- Body of a 4 kW servo motor: holds the stator, joins the two end shields and sheds about 280 W without a fan. 6,000 a year.
- Datum: front face z = 0, z rearward, y up. Rear shield's face at z = 170.
- Stator: 140.22 mm across, z = 16 to 126, put in from the front. A notch 6.2 wide and 3 deep runs along its top. Peak torque 48 N m, housing near 98 °C.
- Each shield has a spigot 140.96 mm across, 7 long, with an O-ring, and M6 screws at (42, 70), (-70, 42), (-42, -70), (70, -42).
- On top: a pedestal on a gasket 44.5 mm square, centred at z = 141, with M4 screws at x ±13.5, z ±9 from there; an M4 earth screw at z = 130.5; a grommet for a 10 mm hole at z = 148.5.
- M12 socket-head screws pass at (±63, ±63); keep 11 mm round each free.
- Stay within 155 mm square. Coolant spray outside.

The section is the same from end to end, so I extrude it in 6063-T6, saw it and bore it from both ends. There is no draft to take room from the stator.

The stator bore is 140 mm, which makes a 0.22 mm shrink fit, and ends at z = 126 in a 1 mm shoulder. Heat can relax that fit, so a hole for an M6 screw meets the core's notch at z = 80.

Both ends are bored to 141 mm for the spigots, with a lead-in for the O-rings. Grooves on all four sides add cooling surface and still leave at least 3 mm of wall at the registers. Beside the M6 holes they are only 2 mm deep, which keeps 2.5 mm over the thread. The top keeps a plain band 39 mm wide for the pedestal. The gasket is wider and laps the first groove on each side, but it seals on the band, which leaves 2.4 mm of flat outside the gasket's 7.4 mm holes round the screws. The corners are cut back 27.5 x 26 mm, so the nearest wall is 11.5 mm from each M12 screw's centre.

The part in CadQuery (millimetres):

```python
"""Housing. Sizes that end in _AT count from the motor's mounting face, 17 mm in front of z = 0."""

from math import radians, tan
import cadquery as cq

FLANGE = 155
FLANGE_T = 17
HALF = FLANGE / 2
PORT_NEAR, PORT_FAR = 42, 70
PORTS = [(PORT_NEAR, PORT_FAR), (-PORT_FAR, PORT_NEAR), (-PORT_NEAR, -PORT_FAR), (PORT_FAR, -PORT_NEAR)]
TAP_DRILL = {2: 1.6, 3: 2.5, 4: 3.3, 5: 4.2, 6: 5, 8: 6.8}
PITCH = {2: 0.4, 3: 0.5, 4: 0.7, 5: 0.8, 6: 1, 8: 1.25}
DRILL_POINT = 140
HOUSING_L, TOP_BAND, SIDE_BAND, RELIEF_R = 170, 50, 51.5, 76
SIDE_GROOVES = [(18, 2), (22.5, 2.2), (27.5, 2.5), (33, 2.8), (39, 3.2), (45.5, 3.5)]  # place, width
TOP_GROOVES = [(21.5 + 5.5 * k, 2.8) for k in range(5)]
WALL_GROOVES = [(63.5 + 5 * k, 2) for k in range(3)]
GROOVE_RATIO, SHALLOW, PORT_ROOM, FIN_R = 2.7, 2, 6, 0.5
RAW_BORE, REGISTER_D, REGISTER_L, PORT_THREAD = 138, 141, 7, 17
LEAD_HOLE, LEAD_OFF, EARTH_OFF = 10, 7.5, -10.5  # from the pedestal's middle
PEDESTAL_AT = 158
FOOT_PITCH = (27, 18)
LABEL_AT = 97
STACK_AT, SHEET, SHEETS = 33, 0.5, 220
STACK_L = SHEET * SHEETS
STATOR_D = 140


def revolved(points):
    """A half section of (radius, z), revolved about z."""
    return cq.Workplane("XZ").polyline(points).close().revolve(360, (0, 0), (0, 1))


def drill_depth(size, thread):
    return thread + 3 * PITCH[size]


def tapped_hole(size, thread):
    """The room of a blind metric thread and its drill, from z = 0 down."""
    r, deep = TAP_DRILL[size] / 2, drill_depth(size, thread)
    tip = deep + r / tan(radians(DRILL_POINT / 2))
    return revolved([(0, 0), (size / 2, 0), (size / 2, -thread), (r, -thread), (r, -deep), (0, -tip)])


FEET = [(x * FOOT_PITCH[0] / 2, y * FOOT_PITCH[1] / 2) for x, y in ((1, 1), (-1, 1), (-1, -1), (1, -1))]


def body_blank(length):
    """The square of housing and rear shield, its corners relieved for the mounting bolts."""
    return (
        cq.Workplane("XY")
        .rect(FLANGE, 2 * SIDE_BAND)
        .extrude(length)
        .union(cq.Workplane("XY").rect(2 * TOP_BAND, FLANGE).extrude(length))
        .union(cq.Workplane("XY").circle(RELIEF_R).extrude(length))
        .edges("|Z")
        .fillet(1.5)
    )


def is_mouth(edge):
    """Whether an upright edge is the mouth of a groove, not the end of a corner's rounding."""
    x, y = abs(edge.Center().x), abs(edge.Center().y)
    on_side = abs(x - HALF) < 1e-4 and y < SIDE_BAND - 2
    on_top = abs(y - HALF) < 1e-4 and x < TOP_BAND - 2
    on_wall = abs(x - TOP_BAND) < 1e-4 and 60 < y < HALF - 2
    return on_side or on_top or on_wall


def housing_extrusion():
    """The extruded section. Grooves are shallow where a screw port lies under them."""
    grooves = [((side * HALF, way * at), 0, width, width * GROOVE_RATIO) for at, width in SIDE_GROOVES for side in (1, -1) for way in (1, -1)]
    grooves += [((way * at, side * HALF), 90, width, min(width * GROOVE_RATIO, at / 3.5)) for at, width in TOP_GROOVES for side in (1, -1) for way in (1, -1)]
    grooves += [((side * TOP_BAND, way * at), 0, width, SHALLOW) for at, width in WALL_GROOVES for side in (1, -1) for way in (1, -1)]
    slots = cq.Sketch()
    for place, angle, width, depth in grooves:
        over_port = any(abs(place[angle == 0] - port[angle == 0]) < PORT_ROOM and abs(place[angle != 0] - port[angle != 0]) < 2 * PORT_ROOM for port in PORTS)
        slots = slots.push([place]).rect(2 * (SHALLOW if over_port else depth), width, angle=angle).reset()
    slots = slots.vertices().fillet(0.8).reset()
    return (
        body_blank(HOUSING_L)
        .cut(cq.Workplane("XY").placeSketch(slots).extrude(HOUSING_L))
        .edges("|Z")
        .filter(is_mouth)
        .fillet(FIN_R)
        .cut(cq.Workplane("XY").circle(RAW_BORE / 2).extrude(HOUSING_L))
    )


STATOR_STOP = STACK_AT + STACK_L - FLANGE_T
HOUSING_FRONT_BORE = [(REGISTER_D / 2 + 0.6, 0), (REGISTER_D / 2, 1), (REGISTER_D / 2, REGISTER_L + 1), (STATOR_D / 2, REGISTER_L + 2.5), (STATOR_D / 2, STATOR_STOP), (RAW_BORE / 2, STATOR_STOP)]
HOUSING_REAR_BORE = [(REGISTER_D / 2 + 0.6, HOUSING_L), (REGISTER_D / 2, HOUSING_L - 1), (REGISTER_D / 2, HOUSING_L - REGISTER_L - 1), (RAW_BORE / 2, HOUSING_L - REGISTER_L - 2.5)]
HOUSING_TOP = cq.Plane(origin=(0, HALF, PEDESTAL_AT - FLANGE_T), xDir=(-1, 0, 0), normal=(0, 1, 0))
TOP_WALL, LOCK = 12, (0, LABEL_AT - PEDESTAL_AT)

housing = (
    housing_extrusion()
    .cut(revolved([(0, 0), *HOUSING_FRONT_BORE, (0, STATOR_STOP)]))
    .cut(revolved([(0, HOUSING_L), *HOUSING_REAR_BORE, (0, HOUSING_REAR_BORE[-1][1])]))
)

rear_port = tapped_hole(6, PORT_THREAD)
front_port = rear_port.rotate((0, 0, 0), (1, 0, 0), 180)
for x, y in PORTS:
    housing = housing.cut(rear_port.translate((x, y, HOUSING_L))).cut(front_port.translate((x, y, 0)))

# lead hole, pedestal screws, earth screw and, under the label, the stator's lock screw
top_holes = (
    cq.Workplane(HOUSING_TOP)
    .pushPoints([(0, LEAD_OFF)])
    .circle(LEAD_HOLE / 2)
    .pushPoints([*FEET, (0, EARTH_OFF)])
    .circle(2)
    .pushPoints([LOCK])
    .circle(3)
    .extrude(-TOP_WALL)
)

result = housing.cut(top_holes)
```
